This small piece slides with a milling motor and has three jobs: it shows the depth of cut, stops the travel, and keeps the motor from turning about its own spindle.

Datum: the spindle's axis, z up; x runs to the right, and y along the axis toward the work, from the work's edge.

- It stands on the motor's bracket: a flat face at z 60, 5 mm thick, with two M4 threads 20 mm apart along the axis, at x 5.5 and, with the depth at zero, y -205 and y -185.
- It works in a slot in a fixed steel sheet between z 65 and z 69. The slot is 10 mm wide and 50 mm long, with round ends, and its middle is at x 5.5, y -185.
- Travel: 20 mm, ended by the slot.
- A scale lies beside the slot, on top of the sheet.
- Torque to hold: 8 N m from the cutter and about 9 N m from the motor's overhanging weight.
- Chips and oil; 300 a year.

The slot fixes the outline: a block with round ends, 9.7 mm wide for 0.3 mm of play and 29.9 mm long, which leaves 20.1 mm of travel.

It is 9 mm high, from the motor's bracket to the sheet's top, so its index line lies level with the surface beside the scale. The line is 1 mm wide and 0.3 mm deep, right across the middle.

The 17 N m acts at 67 mm, which presses the block's side with 254 N. On 20 × 4 mm of flat contact that is 3 MPa. It is a sliding face among chips, so I mill it from C45 steel and nickel-plate it.

Two M4 × 14 screws pass through 4.5 mm holes and fill the bracket's 5 mm of thread. Two of them also stop the block from twisting.

CAD program (CadQuery, mm):

```python
"""Depth pointer. It also keeps the milling unit from turning, and ends its travel."""

import cadquery as cq

SIDES = (1, -1)  # along the axis: toward the work, away from it
HOLDER_Z = 65
YOKE_Z = 60
BRACKET_T = 4
POINTER, POINTER_LENGTH = (5.5, -195), 30

top = HOLDER_Z + BRACKET_T
pointer = (
    cq.Workplane("XY", origin=(*POINTER, YOKE_Z))
    .slot2D(POINTER_LENGTH - 0.1, 9.7, angle=90)
    .extrude(top - YOKE_Z)
    .faces(">Z")
    .workplane(origin=(*POINTER, top))
    .pushPoints([(0, s * 10) for s in SIDES])
    .hole(4.5)
    .cut(cq.Workplane("XY", origin=(*POINTER, top)).box(10, 1, 0.6))
)

result = pointer
```
